Design the upright divider between electronics (right) and gas controls (left) in a bench instrument. Its left face is y 86. In mm, x runs back, y left, z up from the case's front right corner on the bench.

- Neighbours end at x 1.5 and 407, z 9.5 and 386.
- M3 screws at y 74: base x 120, 370; deck x 190, 300; rear z 40, 190, 370.
- M3 screws at x/z: front wall 13.5/150, 13.5/335; manifold 284/252, 395/252.
- Trap wall, right side, x 80 to 81.5: threads M3 69.5/110, 69.5/360.
- Board posts, 4.2 mm: z 267, 357 at x 155, 235, 315; z 165, 225 at x 185, 250, 315.
- Supply, threaded M3: x 172.5, 277.5; z 45.5, 122.5.
- Grommets, 20 mm, for 1.5 mm edges: 135/225, 378/290, 96/355.
- Door receptacles, 11.1 mm, pressed in facing forwards: y 71.7, z 126.3, 353.6; 80 N each.
- A fan stands on the deck from x 325, over slots in it; its screw heads hang 4.1 mm below the deck, also from x 325.
- The rear panel's bottom flange, 1.5 mm thick, lies on the base from x 388.5 and crosses under the divider.

500 yearly.

Almost everything here hangs on one flat web, so I make it from a single DC01 sheet, punched, bent and powder coated. The grommets set its thickness at 1.5 mm.

All four flanges turn to the right. That leaves the left face flat for the manifold and the front wall's flange.

The front flange is 24 mm long, the others 20 mm. Its receptacle holes reach 19.8 mm from the left face, so a 20 mm flange would leave 0.2 mm of metal beside them. At 24 mm there is 4.2 mm.

The top and bottom flanges start at x 108, behind the trap wall, which they would otherwise run into. The top one stops at x 315, 10 mm short of the fan's screw heads. The bottom one stops at x 385, 3.5 mm short of the rear panel's flange.

Screws from the base, deck, rear panel, front wall and manifold end in drawn collars, which give 2.8 mm of thread where the bare sheet has 1.5 mm. The trap wall and supply are threaded themselves, so they get plain holes. Board posts press into 4.2 mm holes.

The model, in CadQuery:

```python
"""Partition."""

import math

import cadquery as cq

DEPTH = 410
T, BEND = 1.5, 1.5  # sheet, and its inner bend radius
CORNER = T + BEND
FLANGE = 20
EDGE = 12
FOOT_H = 8
WAIST = 389
SEAM = 81.5
FLOOR, DECK = FOOT_H + T, WAIST - T
CEILING, BACK, WALL_Y = DECK - T, DEPTH - 2 * T, 86
COLLAR_H = 1.3
M3_CLEAR = 3.4
PANEL_CLEAR = 4.2
STUD_ZS = (126.3, 353.6)
CATCH_HOLE = 11
DOOR_STUDS = [(71.7, z) for z in STUD_ZS]
BAR_L = 126
MANIFOLD = (BACK - 2 - BAR_L, 240)
BAR_BOLTS = [(MANIFOLD[0] + x, MANIFOLD[1] + 12) for x in (5, BAR_L - 10)]
CONTROL_SIZE, OUTPUT_SIZE = (170, 100), (140, 70)
CONTROL, OUTPUT = (150, 262), (180, 160)
SUPPLY = (225, 84)
GROMMET_D = 20
WALL_GROMMETS = [(135, 225), (378, 290), (96, 355)]
CASE_SCREWS = {
    "partition foot": [(x, WALL_Y - EDGE) for x in (120, 370)],
    "front wall": [(T + EDGE, z) for z in (150, 335)],
    "trap wall": [(SEAM - EDGE, z) for z in (110, 360)],
    "rear wall": [(WALL_Y - EDGE, z) for z in (40, 190, 370)],
    "partition deck": [(x, WALL_Y - EDGE) for x in (190, 300)],
}
WALL_POSTS = [
    (x + dx, z + dz)
    for (x, z), (w, h) in ((CONTROL, CONTROL_SIZE), (OUTPUT, OUTPUT_SIZE))
    for dx in (5, w / 2, w - 5)
    for dz in (5, h - 5)
]


def collars(body, places, depth):
    """Drawn collars, tapped M3, from the outside of a sheet to a signed depth."""
    body = body.union(places.circle((3 + T) / 2).extrude(depth))
    return body.cut(places.circle(3 / 2).extrude(depth))


def fold(origin, inward, length, width):
    """A bend from the wall to the next side, with a leg that ends at length, outside."""
    inward = cq.Vector(*inward)
    plane = cq.Plane(origin, inward, inward.cross(cq.Vector(0, -1, 0)))
    outer = CORNER - CORNER * math.sqrt(0.5)
    inner = CORNER - BEND * math.sqrt(0.5)
    return (
        cq.Workplane(plane)
        .moveTo(0, length)
        .lineTo(0, CORNER)
        .threePointArc((outer, outer), (CORNER, 0))
        .lineTo(CORNER, T)
        .threePointArc((inner, inner), (T, CORNER))
        .lineTo(T, length)
        .close()
        .extrude(width)
    )


# the sheet and its flanges
height = CEILING - FLOOR - 2 * CORNER
wall = (
    cq.Workplane("XY", origin=(T + CORNER, WALL_Y - T, FLOOR + CORNER))
    .box(BACK - T - 2 * CORNER, T, height, centered=False)
    .union(fold((T, WALL_Y, CEILING - CORNER), (1, 0, 0), FLANGE + 4, height))  # front
    .union(fold((BACK, WALL_Y, FLOOR + CORNER), (-1, 0, 0), FLANGE, height))  # rear
    .union(fold((315, WALL_Y, CEILING), (0, 0, -1), FLANGE, 315 - 108))  # top
    .union(fold((108, WALL_Y, FLOOR), (0, 0, 1), FLANGE, BACK - FLANGE - 2 - 108))  # bottom
)

# catch holes in the front flange
wall = wall.cut(
    cq.Workplane("YZ", origin=(T, 0, 0)).pushPoints(DOOR_STUDS).circle(CATCH_HOLE / 2).extrude(T)
)

# collars in the flanges and in the wall
face = cq.Workplane("XZ", origin=(0, WALL_Y, 0))
foot = cq.Workplane("XY", origin=(0, 0, FLOOR)).pushPoints(CASE_SCREWS["partition foot"])
deck = cq.Workplane("XY", origin=(0, 0, CEILING)).pushPoints(CASE_SCREWS["partition deck"])
rear = cq.Workplane("YZ", origin=(BACK, 0, 0)).pushPoints(CASE_SCREWS["rear wall"])
wall = collars(wall, foot, T + COLLAR_H)
wall = collars(wall, deck, -T - COLLAR_H)
wall = collars(wall, rear, -T - COLLAR_H)
wall = collars(wall, face.pushPoints(CASE_SCREWS["front wall"] + BAR_BOLTS), T + COLLAR_H)

# plain holes in the wall
supply = cq.Workplane("XZ", origin=(SUPPLY[0], WALL_Y, SUPPLY[1])).rarray(105, 77, 2, 2)
wall = (
    wall.cut(face.pushPoints(CASE_SCREWS["trap wall"]).circle(PANEL_CLEAR / 2).extrude(T))
    .cut(supply.circle(M3_CLEAR / 2).extrude(T))
    .cut(face.pushPoints(WALL_POSTS).circle(4.2 / 2).extrude(T))
    .cut(face.pushPoints(WALL_GROMMETS).circle(GROMMET_D / 2).extrude(T))
)

result = wall
```
